- Keeps four wires (two of 2.8 mm, two of 1 mm) off a hollow motor shaft that spins round them at 2,525 rpm, and turns the joint's output code ring.
- Positions along the axis from the output face:
  - 2 to 7: hub, bore 15.1, which turns the tube
  - 9 to 12: lip seal for 15
  - 124.6 to 128.6: ball bearing, bore 15
  - 136.5 to 138.5: circuit board, hole 16.2
  - 139.9 to 143.4: code ring, bore 15.04, with a set screw
- The motor shaft's bore is 17.5.
- Rubber bushes line both wire openings.
- Joint cover at 157.5; the wires must turn sideways before it.
- Yearly need: 600.

The seal, bearing and code ring all want one smooth diameter near 15, and the wires want the largest bore. Drawn stainless tube of 16 × 1.5 gives both. It is sawn, then skimmed and ground outside from 16 to 14.99, so that it slides through the bearing and the code ring. Tube of 15 × 1 has the same bore, but may be drawn under 14.99 and would not clean up.

The bore of 13 passes the wires with a bush in place. Outside, 1.25 mm stays free to the spinning shaft. The hub holds one end by a bonded seat with 0.1 mm for the adhesive, and the bearing steadies the other close to the code ring, so the ring runs true.

The tube is 142 long, from 2 to 144. That ends it just past the code ring and leaves 13.5 mm under the cover for the wires to turn. A slight taper over the last millimetre leads it through seal and bearing.

CAD program (CadQuery, mm):

```python
"""Large wire tube. The output face lies at z = -77.5, and z runs toward the joint's cover."""

import cadquery as cq

LEAD_IN = 0.4  # on every spigot, bore and shaft end
BEARING_FIT = 0.01  # tight on a ball bearing's fast ring, free on the wire tube
SHOULDER_OFFSET = 140.5
RECESS = 5  # depth of the socket
BRAKE_FLANGE_T = 3


class Module:
    """Sizes of a joint module. Origin where its axis meets the port's; z toward the cap, x out of the port."""

    def __init__(self, mate, tube, plate, plate_t, spacer):
        self.tube = tube
        self.face = -mate - RECESS  # outer face of the output flange
        self.brake = plate + plate_t
        self.board = self.brake + BRAKE_FLANGE_T + spacer
        self.tube_end = self.board + 7.5


LARGE = Module(
    mate=SHOULDER_OFFSET - 68,
    tube=(15, 1),
    plate=27, plate_t=7, spacer=22)


m = LARGE

bore, d = m.tube[0] - 2 * m.tube[1], m.tube[0] - BEARING_FIT
result = (
    cq.Workplane("XZ")
    .polyline([
        (bore / 2, m.face + 2),
        (d / 2, m.face + 2),
        (d / 2, m.tube_end - 1),
        ((d - LEAD_IN) / 2, m.tube_end),
        (bore / 2, m.tube_end),
    ])
    .close()
    .revolve(360, (0, 0, 0), (0, 1, 0))
)
```
